The arm's reach is set by a sleeve sliding along a lever, and this part is the rail. Measure everything from the pivot axis that lies 28 mm out from the lever's hinge on the column.

The rail is fixed square into a steel drum there, 20.5 mm in diameter with a 10 mm bore and an 8.1 mm cross hole for the rail. The sleeve is 24 mm long, with an 8 mm lined bush, 8 mm long, in each end. Its middle travels from 24 to 74 mm.

Two screws pass the sleeve's wall. One has a 2 mm dog, 2 mm nearer the pivot than the sleeve's middle, pointing in from the rear at 45° below level and ending 3.1 mm from the axis; it must stop the sleeve at both ends. The other presses a 2 mm nylon tip on the rear flank, level with the axis, to lock the sleeve.

A student's push and the arm's own weight together act like 175 N downward on the rail at up to 75 mm. We build 200 a year, for classrooms.

Bending at the drum's face governs: 175 × (75 − 10) = 11.4 N m. On a rod 7.95 mm in diameter that is 230 MPa, so the rail enters the drum at full diameter and is brazed. A thinner spigot would waste the section where it is needed most.

I use 42CrMo4: turned ends, a milled slot, then grinding to 7.95 mm, which leaves room for plating inside the 8 mm bushes. The rod is 88.8 mm long. It starts 5.2 mm from the pivot, clear of the drum's bore, and ends at 94 mm, 8 mm beyond the sleeve's farthest position.

The stop is a slot 52 mm long, the 50 mm stroke plus the 2 mm dog. It is 2.5 mm wide, with its floor 2.7 mm from the axis, so the dog never rubs on it. Lying at 45°, it misses both the lock's track on the flank and the top and bottom lines where the bushes carry the load. Both ends have a 0.5 mm chamfer.

CAD program (build123d, mm):

```python
"""Guide rod. The slot in its rear flank, clear of the lock's track and of the lines where the bushes bear, ends the sleeve's travel.

z = 0 is the rod's end in the drum, 5.2 mm from the pivot, and +Z runs outward. The slot is drawn facing +Y;
the rod is brazed in with the slot facing the rear, 45° below level.
"""

from build123d import *

DOG_D = 2
LEAD = 0.5  # lead-in of brazed and threaded ends
HUB_SEAT = 5.2  # from the axis to a rod's end in the hub's cross hole
ROD_D = 8
FG, LEVER_L = 28, 122  # from the lever's hinge on the column to the pivot, and to the rod's outer end
GUIDE_D = ROD_D - 0.05  # ground, f7 once plated
REACH_MID, REACH_TRAVEL = 77, 50  # the sleeve's middle from the hinge on the column, and its stroke
STOP_SLOT_W = 2.5
STOP_SLOT_FLOOR = 2.7
SLEEVE_DOG_AT = -2
GUIDE_ROD_L = LEVER_L - FG - HUB_SEAT
STOP_SLOT_AT = REACH_MID + SLEEVE_DOG_AT - FG - HUB_SEAT
STOP_SLOT_L = REACH_TRAVEL + DOG_D
UP = (Align.CENTER, Align.CENTER, Align.MIN)


def plain_rod(d, length):
    with BuildPart() as rod:
        Cylinder(d / 2, length, align=UP)
        chamfer(rod.edges().filter_by(GeomType.CIRCLE), LEAD)
    return rod.part


with BuildPart() as rod:
    add(plain_rod(GUIDE_D, GUIDE_ROD_L))
    with BuildSketch(Plane((0, STOP_SLOT_FLOOR, STOP_SLOT_AT), (0, 0, 1), (0, 1, 0))):
        SlotOverall(STOP_SLOT_L, STOP_SLOT_W)
    extrude(amount=GUIDE_D / 2, mode=Mode.SUBTRACT)

result = rod.part
```
